Please design the upper travel stop for a screw jack. It sits on the lower end of a lead screw and meets the underside of a fixed bronze nut if the drive runs 3 mm past its top limit.

From the screw's lower end face:

- The end is 18.5 mm across, with a slot 6 mm wide and 3.3 mm deep straight across it and an M8 thread 18 mm deep in the centre.
- The nut's face runs from a 26 mm mouth to about 31 mm outside.
- The cap travels through a 34 mm opening in the chassis and may reach 10 mm below the screw's end.

Four caps normally share 20 kN; one may have to take it all. The nut then drags on the turning cap with up to 28 N m, which must not loosen it. Indoor dust. 1,200 a year.

The cap has to catch the nut's face, stay on under drag and pass the chassis opening. It is turned from free-cutting steel 11SMnPb30 and blackened.

The disc is 30 mm across and 5 mm thick, 2 mm clear of the opening all round. With its edge chamfer it touches the nut between 26 and 29 mm diameter, 130 mm². That gives 38 MPa when four caps share the load and 154 MPa if one takes it all.

A milled tongue, 5.94 mm wide and 3 mm high, lies in the screw's slot. It takes the drag: 28 N m / (2 × 6.1 mm) = 2.3 kN on each flank of about 5.4 by 3 mm, or some 142 MPa. The M8 screw therefore sees no turning load, only the pull. Its countersunk head lies within the disc's thickness. If one cap takes it all, the pull is 20 kN / 36.6 mm² = 546 MPa in the thread. A countersunk head lets a screw bear only about 80% of its class's proof stress: 0.8 × 580 = 464 MPa for class 8.8, which is too little, and 0.8 × 830 = 664 MPa for 10.9. The screw must therefore be of class 10.9.

The model, in build123d:

```python
"""End cap, drawn upside down: z = 0 is the face that lies on the screw's lower end, and +z points down from there."""

from build123d import *

CLEARANCE = {3: 3.4, 4: 4.5, 5: 5.5, 6: 6.6, 8: 9}
SUNK_HEAD = 2.24  # ISO 10642: head diameter over thread diameter
EDGE = 0.5
SCREW_END_D = 18.5
CAP_D = 30
CAP_T = 5
CAP_SCREW = 8
TONGUE_W, TONGUE_H, TONGUE_PLAY = 6, 3, 0.06  # the cap's tongue lies in a slot across the screw's end, so that the cap can't turn
UP = (Align.CENTER, Align.CENTER, Align.MIN)
DOWN = (Align.CENTER, Align.CENTER, Align.MAX)


def sunk_disc(d, t, screw):
    """A disc that a countersunk screw holds on a shaft's end; the head is on top."""
    with BuildPart() as disc:
        Cylinder(d / 2, t, align=UP)
        chamfer(disc.edges().filter_by(GeomType.CIRCLE), EDGE)
        with Locations((0, 0, t)):
            CounterSinkHole(CLEARANCE[screw] / 2, SUNK_HEAD * screw / 2, t, 90)
    return disc.part


with BuildPart() as cap:
    add(sunk_disc(CAP_D, CAP_T, CAP_SCREW))
    with BuildPart() as tongue:
        Cylinder(SCREW_END_D / 2, TONGUE_H, align=DOWN)
        chamfer(tongue.edges().sort_by(Axis.Z)[0], EDGE)
        Box(CAP_D, TONGUE_W - TONGUE_PLAY, TONGUE_H, align=DOWN, mode=Mode.INTERSECT)
    Hole(CLEARANCE[CAP_SCREW] / 2)

result = cap.part
```
